- The handle and outer body of a video plug. It also guides two hand-turned jack screws and must keep them from falling out.
- Datum: flange front, y to the rear.
- Flange 30.8 x 12.5 x 0.9. Screen behind it 19.8 x 10.6 to y = 28, with two windows 3 x 2.2 through top and bottom at x = ±6.9, y = 24.15. Inside the screen is a ribbed polyethylene core; the windows open into a groove between two of its ribs, 2.3 wide, round a waist 10 x 9. Ferrule 6 across flats to y = 34.5, then a 5 mm PVC jacket.
- Screws at x = ±12.5: thread 2.85 x 7.5 from the tip, neck 2.2 up to 20 from the tip, shank 2.8 behind. The knob's face, 6.6 across, is 35 from the tip.
- Tightened, the tips stand 4 out of the flange; drawn back, they must clear its face.
- Neighbouring plugs leave 40 x 18.
- Unplugging pull 40 N. 10,000 a year.

I mould the hood in soft PVC, about 90 Shore A, over the finished screen and jacket. It is 34.5 x 15.5 mm, and 31 mm long so that the knobs stop on it with the tips 4 mm out.

The soft material also holds the screws. Each bore has a 2.4 mm land from y = 7.7 to 15.2. The 2.85 mm thread is screwed through it once; then the 2.2 mm neck runs free, and the thread's end stops against the land with the tip 0.2 mm behind the flange face. That holds against a pull, not against turning: a screw drawn back and turned on anticlockwise winds out through the land again. In front the bore is 3.1 mm, and behind it opens from 3 to 3.3 mm for the core pin's draft.

PVC fills the screen's windows and forms two posts. Their four sheared sections total 26 mm², so 40 N gives 1.5 MPa. A round tail, 10.5 mm long, supports the cable between the knobs, and eight grooves, 0.4 mm deep, run round the body.

The part in FreeCAD (millimetres):

```python
"""VGA hood."""

import math
import FreeCAD as App
import Part
from FreeCAD import Vector

DRAFT = 1.5
LEAN = math.tan(math.radians(DRAFT))
VGA_LEAD_D = 5
FLANGE, FLANGE_H, JACK_PITCH, JACK_HOLE = (30.8, 12.5), 0.9, 25, 3.1
BACK_SHELL = (18.6, 10)
CAP_T = 0.3
CAP_R = 0.3
CAP_Y = 28
CAP_LAP = 2
CAP_WINDOW, CAP_WINDOW_R, CAP_WINDOWS = (3, 2.2), 0.5, [(side * 6.9, 24.15) for side in (-1, 1)]  # the hood runs through the screen here, between two ribs of the core inside it
CRIMP_AF = 5.2
FERRULE_T = 0.4
CRIMP_END = 34.5
HOOD, HOOD_L, HOOD_R = (34.5, 15.5), 31, 2
HOOD_GROOVES, GROOVE_DEPTH = [8.5 + 2.7 * k for k in range(8)], 0.4
HOOD_PANEL, HOOD_PANEL_AT = (11, 10.8), (7.5, 22)
TAIL_D, TAIL_END_D, TAIL_L = 13.5, 12, 10.5
THREAD_L = 7.5
TIP_OUT = 3.5
FLOAT_OUT = 3.7
LAND_D, LAND_L, LAND_Y, GUIDE_BORE = 2.4, THREAD_L, THREAD_L - TIP_OUT + FLOAT_OUT, (3, 3.3)

X, Y, Z = Vector(1, 0, 0), Vector(0, 1, 0), Vector(0, 0, 1)


def edges_along(shape, axis):
    """The straight edges of a box that run along an axis."""
    return [e for e in shape.Edges if abs(e.tangentAt(e.FirstParameter).dot(axis)) > 0.99]


def blend(*stations):
    """A ruled body through stations of (section, y)."""
    sections = [section.translated(Vector(0, y, 0)) for section, y in stations]
    return Part.makeLoft(sections, True, True)


def parted(size, r, lean=LEAN, inset=0):
    """A rounded section that is widest on the parting line."""
    x, z = size[0] / 2 - inset, size[1] / 2 - inset
    points = [(x, 0), (x - lean * z, z), (lean * z - x, z), (-x, 0), (lean * z - x, -z), (x - lean * z, -z), (x, 0)]
    points = [Vector(px, 0, pz) for px, pz in points]
    radius = r - inset
    edges = []
    start = points[0]
    for before, corner, after in zip(points, points[1:], points[2:] + points[1:2]):
        if corner.z == 0:
            edges.append(Part.LineSegment(start, corner).toShape())
            start = corner
            continue
        u, v = (before - corner).normalize(), (after - corner).normalize()
        half = u.getAngle(v) / 2
        setback = radius / math.tan(half)
        arc_start, arc_end = corner + u * setback, corner + v * setback
        arc_mid = corner + (u + v).normalize() * (radius / math.sin(half) - radius)
        edges.append(Part.LineSegment(start, arc_start).toShape())
        edges.append(Part.Arc(arc_start, arc_mid, arc_end).toShape())
        start = arc_end
    return Part.Wire(edges)


def turned(*points):
    """A body turned about the y axis from (radius, y) points."""
    outline = [Vector(r, y, 0) for r, y in points]
    return Part.Face(Part.makePolygon(outline + outline[:1])).revolve(Vector(0, 0, 0), Y, 360)


def vga_flange():
    flange = Part.makeBox(FLANGE[0], FLANGE_H, FLANGE[1], Vector(-FLANGE[0] / 2, 0, -FLANGE[1] / 2))
    return flange.makeFillet(1, edges_along(flange, Y))


def cap():
    """Round a cap's roof and sides. One side stands a thickness further out, and laps over the other cap."""
    body = Part.makeBox(
        BACK_SHELL[0] + 3 * CAP_T,
        CAP_Y - FLANGE_H,
        BACK_SHELL[1] / 2 + CAP_T + CAP_LAP / 2,
        Vector(-BACK_SHELL[0] / 2 - 2 * CAP_T, FLANGE_H, -CAP_LAP / 2),
    )
    roof_edges = [e for e in edges_along(body, Y) if e.CenterOfMass.z > 0]
    return body.makeFillet(CAP_R + CAP_T, roof_edges)


def cap_windows():
    windows = []
    for x, y in CAP_WINDOWS:
        window = Part.makeBox(
            *CAP_WINDOW,
            2 * BACK_SHELL[1],
            Vector(x - CAP_WINDOW[0] / 2, y - CAP_WINDOW[1] / 2, -BACK_SHELL[1]),
        )
        windows.append(window.makeFillet(CAP_WINDOW_R, edges_along(window, Z)))
    return windows


def shielded_plug():
    """The flange, closed shield, ferrule and jacket that the hood is shot round."""
    across_corners = (CRIMP_AF + 2 * FERRULE_T) / math.cos(math.radians(30))
    corners = [
        Vector(
            across_corners / 2 * math.cos(math.radians(60 * k)),
            CAP_Y,
            across_corners / 2 * math.sin(math.radians(60 * k)),
        )
        for k in range(6)
    ]
    ferrule = Part.Face(Part.makePolygon(corners + corners[:1])).extrude(Vector(0, CRIMP_END - CAP_Y, 0))
    jacket = Part.makeCylinder(VGA_LEAD_D / 2, 2 * HOOD_L - CRIMP_END, Vector(0, CRIMP_END, 0), Y)
    shield = cap().fuse(cap().rotated(Vector(0, 0, 0), Y, 180))
    for window in cap_windows():
        shield = shield.cut(window)  # the melt also fills the groove round these two posts
    return shield.multiFuse([vga_flange(), ferrule, jacket]).removeSplitter()


full, groove = parted(HOOD, HOOD_R), parted(HOOD, HOOD_R, inset=GROOVE_DEPTH)
grooves = [station for y in HOOD_GROOVES for station in ((full, y - GROOVE_DEPTH), (groove, y), (full, y + GROOVE_DEPTH))]
hood = blend((groove, 0), (full, GROOVE_DEPTH), *grooves, (full, HOOD_L - 0.8), (parted(HOOD, HOOD_R, inset=0.8), HOOD_L))

# The back face leans in from the parting plane; the front one stays square.
back = HOOD_L - HOOD[1] * math.tan(math.radians(1))
profile = [(-1, -HOOD[1]), (back, -HOOD[1]), (HOOD_L, 0), (back, HOOD[1]), (-1, HOOD[1]), (-1, -HOOD[1])]
leaning = Part.Face(Part.makePolygon([Vector(-HOOD[0], y, z) for y, z in profile])).extrude(X * (2 * HOOD[0]))
tail = turned(
    (0, HOOD_L - 0.2),
    (TAIL_D / 2, HOOD_L - 0.2),
    (TAIL_END_D / 2, HOOD_L + TAIL_L - 0.6),
    (TAIL_END_D / 2 - 0.6, HOOD_L + TAIL_L),
    (0, HOOD_L + TAIL_L),
)
panel_depth = GROOVE_DEPTH + 0.05
panel = Part.makeBox(
    *HOOD_PANEL,
    panel_depth,
    Vector(
        HOOD_PANEL_AT[0] - HOOD_PANEL[0] / 2,
        HOOD_PANEL_AT[1] - HOOD_PANEL[1] / 2,
        HOOD[1] / 2 - panel_depth,
    ),
)
hood = hood.common(leaning).fuse(tail).cut(panel).cut(shielded_plug())

# Jack hole, land and guide bore
bore = turned(
    (0, 0),
    (JACK_HOLE / 2, 0),
    (JACK_HOLE / 2, LAND_Y),
    (LAND_D / 2, LAND_Y),
    (LAND_D / 2, LAND_Y + LAND_L),
    (GUIDE_BORE[0] / 2, LAND_Y + LAND_L),
    (GUIDE_BORE[1] / 2, HOOD_L),
    (0, HOOD_L),
)
for side in (-1, 1):
    hood = hood.cut(bore.translated(Vector(side * JACK_PITCH / 2, 0, 0)))

result = hood.removeSplitter()
Part.show(result)
```
